Above a gripper's centring pinion is a round opening that must be closed against dust, 5,000 times a year. The piece also steadies the axle and holds down a spring washer. Depths are from the piece's top face, on the pinion's axis.
- A 23 mm internal ring bears on the top face, depth 0.
- Body: 23.0 mm bore, with a 21 mm ledge at 1.4 mm.
- Axle: 5.96 mm, its end at 1.3 mm depth.
- Pinion: top at 3.3 mm, with a collar of 10.4 mm inside diameter that rises to 1.8 mm.
- Wave washer: 6.7 x 9.3 mm, lying on the pinion. Compressed to 0.45 mm, it pushes up with 17 N.
- Nothing may stand above the top face.
- -10 to 60 °C, greased inside.

The boss and the axle hole must be concentric with the rim, so I turn all three in one chucking and face the top afterwards. Free-cutting steel 11SMnPb30 suits that; nickel plating keeps rust off the face that shows.

The rim is 22.95 mm across and 1.3 mm thick, which leaves 0.1 mm above the ledge so that the ring always finds its groove. The washer keeps the cover up against the ring.

A 9.6 mm boss reaches down to 2.85 mm, inside the pinion's collar with 0.4 mm all round, and compresses the washer to its 0.45 mm. The 6 mm hole takes 1.55 mm of the axle. It stops under a roof of 0.9 mm, so no dust enters along the axle, and the axle's end stays 0.4 mm clear of it.

CAD program (FreeCAD, mm):

```python
"""Pinion cover. The face that shows is z = 0; the boss steadies the axle and bears on the wave washer."""

import FreeCAD as App
import Part
from FreeCAD import Vector

RACK_DROP = 9
EDGE = 0.2  # broken edges
LEAD = 0.3  # lead-in chamfers
PINION_W = 6
PINION_BORE = 6
WAVE_GAP = 0.45
C_RING_DROP = 1.5
C_RING_T = 1.2
LID_D, LID_T, LID_BOSS_D, LID_ROOF = 22.95, 1.3, 9.6, 0.9  # leaves room for nickel and anodising
LID_DROP = C_RING_DROP + C_RING_T
WAVE_DROP = RACK_DROP - PINION_W / 2
LID_H = WAVE_DROP - WAVE_GAP - LID_DROP


def half_section(steps):
    """The face to revolve about the z axis, through corners given as (diameter, place along the axis)."""
    points = [Vector(d / 2, 0, at) for d, at in steps]
    return Part.Face(Part.makePolygon(points + points[:1]))


cover = half_section([
    (0, 0), (LID_D - 2 * EDGE, 0), (LID_D, EDGE), (LID_D, LID_T - LEAD), (LID_D - 2 * LEAD, LID_T), (LID_BOSS_D, LID_T), (LID_BOSS_D, LID_H),
    (PINION_BORE + 2 * LEAD, LID_H), (PINION_BORE, LID_H - LEAD), (PINION_BORE, LID_ROOF), (0, LID_ROOF)
]).revolve(Vector(0, 0, 0), Vector(0, 0, 1), 360)

result = cover
Part.show(result)
```
